Two vacuum locks on a glovebox need threaded ports for their gauges and a pressure transmitter. Design one port piece for all three places.

It stands on top of a stainless barrel, either 156 or 396 outside, with a wall of 3 and a hole of 14.2. Datum is the barrel's top.

The gauges have a G1/4 stud to EN 837-1: 11 of thread, then a nose of 2. The nose presses a copper ring, 9.5 x 5.2 x 3, onto the port's floor, and that is the seal. The transmitter has the same thread and seals on the port's rim. Pressure falls to 0.1 mbar. Nothing may rust or flake inside. Three to a machine makes 180 a year.

The seal decides the inside. Thread, nose and copper ring add up to 16, so the port has a flat floor 16 below its rim. Thread runs to 13.5, past the gauge's 11, and a plain bore of 11.8 goes on to the floor, wide enough for the 9.5 ring. A 6 mm hole leads on into the barrel.

The piece is turned from 304 bar, like the barrel, so it welds to it and stays bare. Rim, thread and floor are cut in one chucking, which keeps the floor square to the thread.

Outside it is 22 across, which leaves 4.4 of wall round the thread and a rim for the transmitter's seal. It is 22 high, so 6 of metal remain under the floor. A spigot 14 x 3 centres it in the barrel's hole and ends at the inner wall. On the smaller barrel the shoulder's edge stands 0.8 off, which the weld fills.

The part in OpenSCAD (millimetres):

```openscad
// Gauge boss.

$fn = 96;

BOSS_H = 22;
BOSS_SPIGOT = 14;
BOSS_THREAD_L = 13.5;
GAUGE_THREAD = 13.16;
GAUGE_THREAD_L = 11;
GAUGE_NOSE = 2;
GAUGE_WASHER = [9.5, 5.2, 3];  // to EN 837-1: the stud's nose presses a washer onto the flat floor of its port
GAUGE_PORT_D = 11.8;
GAUGE_PORT_L = GAUGE_THREAD_L + GAUGE_NOSE + GAUGE_WASHER[2];

spigot = BOSS_SPIGOT / 2;
thread_end = BOSS_H - BOSS_THREAD_L;
floor_z = BOSS_H - GAUGE_PORT_L;

module boss() {
    rotate_extrude()
        polygon([
            [3, -3],
            [spigot, -3],
            [spigot, 0],
            [11, 0],
            [11, BOSS_H],
            [GAUGE_THREAD / 2, BOSS_H],
            [GAUGE_THREAD / 2, thread_end],
            [GAUGE_PORT_D / 2, thread_end],
            [GAUGE_PORT_D / 2, floor_z],
            [3, floor_z]
        ]);  // G1/4
}

boss();
```
